For the last link of a dinosaur figure's tail we need the left half of its soft hide; the right half meets it on the middle plane. Zero is the link's vertical hinge pin, at half height.

A 25.4 mm round steel tube is the core. Its line runs from 19 mm behind the pin and 3 mm below it, through 85/3 and 340/116, to its end at 630/284, with bends of 110 mm radius. Round the hinge, springs and their bar reach 42 mm sideways, 27 mm up and 45 mm back. The springs run to the link ahead, 55 mm before the pin, and lean as the link swings. The fork that holds the pin reaches 22 mm sideways and back, and the pin 34 mm up and 37 mm down.

The outside should be about 120 mm wide and 166 deep at 61 mm, 108 and 160 at 178, 86 and 144 at 381, and 62 and 106 at 553, and end in a point at 704 mm, 333 below the pin. A rubber sleeve 2.5 mm thick covers the hinge and ends at 61 mm, glued over its last 20 mm. Its ends, and those of the foam under it, are measured on the middle plane; they slant by 9.5° and lie 10 mm further back at the left flank.

The link swings 10° each way, and the hide ahead ends 10 mm before the pin. Pointed scales on top and sides, smooth below. Outdoors, 40 a year.

Scales, softness and forty pieces a year point to self-skinning foam from a mould with the relief cut into it. The half opens sideways on the middle plane, and the scales lean that way so that they release. They cover the upper 62 % of the girth and stop short of the thin end.

The visible hide starts at 61 mm, flush with the sleeve. A collar runs on under the sleeve to 10 mm behind the pin. It lies 2.5 mm lower for the 20 mm of glue, then falls away at 3° so that the rubber moves freely. With 20 mm between the two foams, a 10° swing still leaves nearly 10.

A hollow round the hinge clears springs, bar, fork and pin, and closes about 125 mm behind the pin. The springs set its width: at 10° the coils lean out to 43.7 mm at the foam's front edge, where a hollow of 43 mm to each side at the pin would reach only 42.5, and they would rub. So it reaches 47 mm to each side at the pin, narrowing to 40 at 100 mm. At the front edge that makes 45.8, about 2 mm clear of the coils, and leaves about 11 mm of foam beside it. The hide ahead needs the same 47 mm at the pin, as the coils lean out to 45 mm at its rear edge; this is asked of its designer. From where the hollow closes, a half-round channel fits the 25.4 mm tube and gives the glue its face. The last 74 mm have no steel inside, so the tip is soft. A 10 mm drain leaves the lowest part of the hollow.

CAD program (CadQuery, mm):

```python
"""Tail tip skin left, where it sits on the whole figure: x runs back, y to the right, z up from the ground.
The hinge pin's zero is at x 1704, y -191.5, z 1140, and the tail points 9.5 degrees to the left of x."""

import math
import cadquery as cq


def sin(degrees):
    return math.sin(math.radians(degrees))


def tan(degrees):
    return math.tan(math.radians(degrees))


SIDE = -1  # -1 left, 1 right
TAIL_X = 560
TAIL_SWUNG = 9.5  # the tail stands this far to the left of its middle
TAIL_HINGES = ((600, 1205), (1160, 1140))  # along the tail, and height
TAIL = cq.Location((TAIL_X, 0, 0), (0, 0, 1), -TAIL_SWUNG)
TAIL_ROOM = [(1160, 1082, 1202, 94), (1260, 1064, 1182, 80), (1285, 1092, 1130, 16)]  # wide enough at the pin, 1160, for the springs as they lean
TAIL_TIP_D = 25.4
TAIL_TIP_R = 110
HUB = 38.1
TAIL_TIP_LINE = [(TAIL_HINGES[1][0] + HUB / 2, 1137), (1245, 1137), (1500, 1024), (1790, 856)]
DRAIN_D = 10
FULLNESS = 2.2  # of a section: 2 is an ellipse
TAIL_ROWS = [(660, 972, 1329, 147, 1152, 2.2), (780, 1012, 1321, 127, 1165, 2.2), (930, 1052, 1320, 109, 1185, 2.2), (1100, 1094, 1319, 95, 1205, 2.2),
             (1280, 1110, 1313, 84, 1212, 2.2), (1480, 1096, 1290, 75, 1193, 2.2), (1680, 1062, 1232, 64, 1147, 2.2), (1880, 1012, 1172, 54, 1092, 2.2),
             (2080, 934, 1078, 43, 1006, 2.2), (2250, 850, 956, 31, 903, 2.2), (2350, 800, 874, 22, 837, 2.2), (2390, 790, 836, 14, 813, 2.2), (2398, 798, 816, 6, 807, 2.2)]
TAIL_TIP_SLEEVE = (1644, 1694, 1714, 1764)
SLEEVE_T, HEM, COLLAR_TAPER = 2.5, 20, 3  # beyond a hem the foam falls away from the sleeve by that many degrees
SCALE_HEIGHT, SCALE_LEAN = 0.25, 0.32  # of a scale's width


def running_total(steps):
    """The distance run at each point of a line, from 0."""
    run = [0]
    for step in steps:
        run.append(run[-1] + step)
    return run


def passed(stations, s):
    """How many of the stations lie at or before s."""
    return sum(station <= s for station in stations)


def fair(stations, rows):
    """The row at any station, on curves through the given rows that never overshoot them."""
    steps = [b - a for a, b in zip(stations, stations[1:])]
    rates = [[(v - u) / h for u, v in zip(a, b)] for a, b, h in zip(rows, rows[1:], steps)]
    slopes = [rates[0], *([2 * p * q / (p + q) if p * q > 0 else 0 for p, q in zip(a, b)] for a, b in zip(rates, rates[1:])), rates[-1]]

    def row(s):
        k = min(max(passed(stations, s) - 1, 0), len(steps) - 1)
        h = steps[k]
        t = min(max((s - stations[k]) / h, 0), 1)
        return [(1 + 2 * t) * (1 - t) ** 2 * a + t * (1 - t) ** 2 * h * p + t * t * (3 - 2 * t) * b + t * t * (t - 1) * h * q for a, b, p, q in zip(rows[k], rows[k + 1], slopes[k], slopes[k + 1])]
    return row


def spaced(rows, step, between):
    """Rows at even steps between two values of x."""
    stations = running_total(math.dist(a[:2], b[:2]) + abs(a[3] - b[3]) / 2 for a, b in zip(rows, rows[1:]))
    row, ends = fair(stations, rows), [0, stations[-1]]
    for k, x in enumerate(between):
        low, high = 0, stations[-1]
        for _ in range(50):
            ends[k] = (low + high) / 2
            low, high = (ends[k], high) if row(ends[k])[0] < x else (low, ends[k])
    count = max(round(abs(ends[1] - ends[0]) / step), 1)
    return [row(ends[0] + (ends[1] - ends[0]) * k / count) for k in range(count + 1)]


def half_oval(above, below, half, full_above, full_below, count):
    """Evenly spaced points on half a section: up, out."""
    fine = []
    for k in range(241):
        c, s = math.cos(k * math.pi / 240), abs(math.sin(k * math.pi / 240))
        size, n = (above, full_above) if c > 0 else (below, full_below)
        r = (abs(c) ** n + s ** n) ** (-1 / n)
        fine.append((size * c * r, half * s * r))
    run = running_total(math.dist(a, b) for a, b in zip(fine, fine[1:]))
    points = []
    for k in range(count + 1):
        i = min(passed(run, run[-1] * k / count), 240) - 1
        t = (run[-1] * k / count - run[i]) / (run[i + 1] - run[i])
        points.append(tuple(u + (v - u) * t for u, v in zip(fine[i], fine[i + 1])))
    return points


def swing(x):
    """y of the tail's middle."""
    return -(x - TAIL_X) * tan(TAIL_SWUNG)


def body_sections(between, side, step, count, inset=0):
    """Half sections of the tail, from the top line round to the underside. side: -1 left, 1 right."""
    return [[cq.Vector(x, side * out + swing(x), mid + up) for up, out in half_oval(top - mid - inset, mid - low - inset, half - inset, full, FULLNESS, count)]
            for x, low, top, half, mid, full in spaced(TAIL_ROWS, step, between)]


def half_loft(sections, within=0.3):
    """The solid between a row of half sections and their middle plane, and its curved face."""
    skin = cq.Face.makeSplineApprox(sections, tol=within, minDeg=3, maxDeg=3)
    middle = len(sections[0]) // 2

    def edge_at(point):
        spot = cq.Vertex.makeVertex(*point.toTuple())
        return min(skin.Edges(), key=lambda e: e.distance(spot))
    first, last, top, under = (edge_at(p) for p in (sections[0][middle], sections[-1][middle], sections[len(sections) // 2][0], sections[len(sections) // 2][-1]))
    start, end = (cq.Edge.makeLine(e.startPoint(), e.endPoint()) for e in (first, last))
    flats = [cq.Face.makeFromWires(cq.Wire.assembleEdges(edges)) for edges in ([first, start], [last, end], [top, start, under, end])]
    return cq.Solid.makeSolid(cq.Shell.makeShell([skin, *flats])), skin


def place(skin, u, v):
    """The normal and the point at two shares of the skin, along it and round it."""
    u0, u1, v0, v1 = skin._uvBounds()
    return skin.normalAt(u0 + (u1 - u0) * u, v0 + (v1 - v0) * v)


def one_scale(skin, corners, side):
    """A pointed scale that rises toward its tip and leans the way that the mould opens: its outline on the skin and its three facets. None where the skin is too curved for it."""
    def on_skin(shares):
        return place(skin, *[sum(share * c[n] for share, c in zip(shares, corners)) for n in (0, 1)])[1]

    def seam(i, along, square):
        """Where the plane of facet i meets the skin, that far along its edge."""
        def at(bow):
            shares = [(1 - along) * (1 - bow), along * (1 - bow), bow]
            return on_skin(shares[-i:] + shares[:-i])
        tried = [(bow, (at(bow) - tip).dot(square)) for bow in (0.1, 0)]
        for _ in range(5):
            (a, off_a), (b, off_b) = tried[-2:]
            bow = b - off_b * (b - a) / (off_b - off_a)
            if not (-0.85 < bow < 0.3 if i == 0 else -0.25 < bow < 0.2):
                return None
            point = at(bow)
            tried.append((bow, (point - tip).dot(square)))
            if abs(tried[-1][1]) < 0.002:
                return point - square * tried[-1][1] if i or bow > -0.085 else None
    foot = [place(skin, *c)[1] for c in corners]
    width, pull = (foot[1] - foot[0]).Length, cq.Vector(0, side, 0)
    out = place(skin, *corners[2])[0].normalized()
    if place(skin, 0.5, 0.5)[0].y * side < 0:
        out = out * -1
    tip, lean = on_skin((0.1, 0.1, 0.8)), pull - out * pull.dot(out)
    height = SCALE_HEIGHT * width * min(1, 0.42 + 0.8 * pull.dot(out)) + abs((tip - (foot[0] + foot[1]) * 0.5).dot(out)) / 3
    tip = tip + out * height + lean * min(height / max(pull.dot(out), 0.1), SCALE_LEAN * width)
    outline, facets = [], []
    for i, j in ((0, 1), (1, 2), (2, 0)):
        square = (foot[j] - foot[i]).cross(tip - foot[i]).normalized()
        between = [seam(i, along, square) for along in (0.1, 0.3, 0.5, 0.7, 0.9)]
        if any(p is None for p in between):
            return None
        edge = cq.Edge.makeSpline([foot[i], *between, foot[j]])
        if min(edge.tangentAt(end).cross((tip - foot[n]).normalized()).dot(square) for end, n in ((0, i), (1, j))) < sin(2):
            return None
        outline.append(edge)
        facets.append(cq.Face.makeFromWires(cq.Wire.assembleEdges([edge, cq.Edge.makeLine(foot[j], tip), cq.Edge.makeLine(tip, foot[i])])))
    return cq.Wire.assembleEdges(outline), facets


def scale_pattern(skin, side, columns, around, covered):
    """Staggered scales wherever covered(x, share of the girth) holds."""
    scales = []
    for column in range(columns):
        u0, u1 = (column + 0.09) / columns, (column + 0.98) / columns
        for row in range(around - 1):
            v = (row + 0.6 + column % 2 / 2) / around
            corners = [(u0, v - 0.47 / around), (u0, v + 0.47 / around), (u1, v)]
            short = [(u + (u1 - u) * 0.4, w + (corners[2][1] - w) * 0.25) for u, w in corners]
            if all(covered(place(skin, *c)[1].x, v) for c in corners) and (made := one_scale(skin, corners, side) or one_scale(skin, short, side)):
                scales.append(made)
    return scales


def with_scales(part, scales):
    """Raises a pattern of scales on the skin of a part."""
    faces = part.faces().vals()
    spot = scales[0][0].Vertices()[0]
    bare = min((f for f in faces if f.geomType() == "BSPLINE"), key=lambda f: f.distance(spot))
    holed = bare.addHole(*[outline for outline, _ in scales]).fix()
    facets = [f for _, three in scales for f in three]
    return cq.Solid.makeSolid(cq.Shell.makeShell([f for f in faces if f is not bare] + [holed] + facets))


def room(stations):
    """The hollow in the foam, through upright slots: station, bottom, top, width."""
    return cq.Solid.makeLoft([cq.Workplane("YZ", origin=(x, 0, (low + top) / 2)).slot2D(top - low, width, 90).val() for x, low, top, width in stations], True)


def all_round(inner, outer):
    """A length of the body in one solid, from the half sections of its two sides."""
    rings = [b[-5:0:-1] + a + b[-2:-5:-1] for a, b in zip(inner, outer)]
    return cq.Solid.makeLoft([cq.Wire.assembleEdges([cq.Edge.makeSpline(ring, periodic=True, parameters=list(range(len(ring) + 1)))]) for ring in rings])


def under_skin(start, end, inset):
    """The body between two values of x, all round, inset(x) below its surface."""
    count = max(round(abs(end - start) / 20), 3)
    stations = sorted(start + (end - start) * k / count for k in range(count + 1))
    return all_round(*([body_sections((x, x), side, 1, 24, inset=inset(x))[0] for x in stations] for side in (-1, 1)))


def collar(start, end, seam):
    """The foam that lies under a sleeve, whose hem is glued on beside the seam."""
    return under_skin(start, end, lambda x: SLEEVE_T + max(abs(x - seam) - HEM, 0) * tan(COLLAR_TAPER))


def bent(corners, radius, diameter):
    """Rod bent along a path in the side view."""
    path = cq.Wire.makePolygon([cq.Vector(x, 0, z) for x, z in corners]).fillet(radius)
    return cq.Workplane("YZ", origin=(corners[0][0], 0, corners[0][1])).circle(diameter / 2).sweep(path).val()


def on_tail(x, share):
    return share < 0.62 and x < TAIL_ROWS[-1][0] - 130


gap, seam_x = TAIL_TIP_SLEEVE[2:]
half, skin = half_loft(body_sections((seam_x, TAIL_ROWS[-1][0]), SIDE, 10, 20))
left_side = cq.Workplane("XY").box(2000, 400, 2000, centered=False).translate((0, -400, 0)).val().moved(TAIL)
outside = cq.Workplane(obj=collar(seam_x, gap, seam_x)).intersect(left_side).union(half)

station, low = TAIL_ROOM[-2][:2]
section = (
    outside
    .cut(room(TAIL_ROOM).moved(TAIL))
    .cut(bent(TAIL_TIP_LINE, TAIL_TIP_R, TAIL_TIP_D).moved(TAIL))
    .cut(cq.Solid.makeCylinder(DRAIN_D / 2, 70, cq.Vector(station - 2, 0, low + 15), cq.Vector(0, 0, -1)).moved(TAIL))
)

result = cq.Workplane(obj=with_scales(section, scale_pattern(skin, SIDE, 18, 10, on_tail)))
```
